A robot's base axis turns slightly more than a full turn, so its end stop has to move along. A loose ring lies round the axis. A dog under the turntable drags the ring until this part, fixed on it, meets a buffer.

- Datum: the fixed flange under the ring, and the axis.
- Ring: 241 to 268 mm radius, top at 20 mm.
- Screw heads on the flange: centred on 286 mm radius, 24 mm across, 16 mm high.
- Dog: 238 to 268 mm radius, ±7° wide, underside at 35 mm.
- Turntable's underside: 54 mm.
- Buffers: 30 mm across, centred on 292 mm radius at 35 mm height. Their faces are 32° to either side of the middle. The ring may turn 23° each way.
- Load: 18 kNm about the axis, in a crash.
- Production: 30 a year.

The part has to link two things on different radii: the dog, inside 268 mm, and the buffers, centred on 292. A block shaped as a piece of a ring, from 245 to 310 mm radius, meets both with radial end faces.

Its height follows from the neighbours. Standing on the ring from 20 to 50 mm, it passes 4 mm over the screw heads and 4 mm under the turntable. It covers the buffer's full height and overlaps the dog by 15 mm.

The free angle fixes the width: 32° to a buffer less 23° of travel leaves 9° to either side. At 268 mm radius that is 84 mm of metal. The dog's push, 18 kNm / 0.256 m = 70 kN, shears a section of 84 x 30 mm with 28 MPa. The dog bears on 23 x 15 mm with about 200 MPa, which S235 stands in a rare crash.

It is plasma-cut from 30 mm plate and welded to the ring.

CAD program (build123d, mm):

```python
"""Stop finger. Z is the robot's base axis; z = 0 is the ring's top, 20 mm above the flange."""

import math
from build123d import *

STOP_RING = (241, 268, 20)
STOP_FINGER = (310, 9, 30)


def outline(corners, radius=0, plane=Plane.XY):
    """A polygon as a face; a corner may carry its own radius as a third number."""
    face = Face(Wire.make_polygon([corner[:2] for corner in corners]))
    for corner in corners:
        if r := corner[2] if len(corner) > 2 else radius:
            face = face.fillet_2d(r, [min(face.vertices(), key=lambda v: math.dist((v.X, v.Y), corner[:2]))])
    return face.moved(plane.location)


def rectangle(width, height, x=0, y=0):
    return [(x + i * width / 2, y + j * height / 2) for i, j in ((-1, -1), (1, -1), (1, 1), (-1, 1))]


def ring_segment(inner, outer, half, start, end):
    """Part of a ring about Z, reaching half degrees to either side of +X."""
    return Solid.revolve(outline(rectangle(outer - inner, end - start, (inner + outer) / 2, (start + end) / 2), plane=Plane.XZ), 2 * half, Axis.Z).rotate(Axis.Z, -half)


outer, half, thick = STOP_FINGER
with BuildPart() as part:
    add(ring_segment(STOP_RING[0] + 4, outer, half, 0, thick))

result = part.part
```
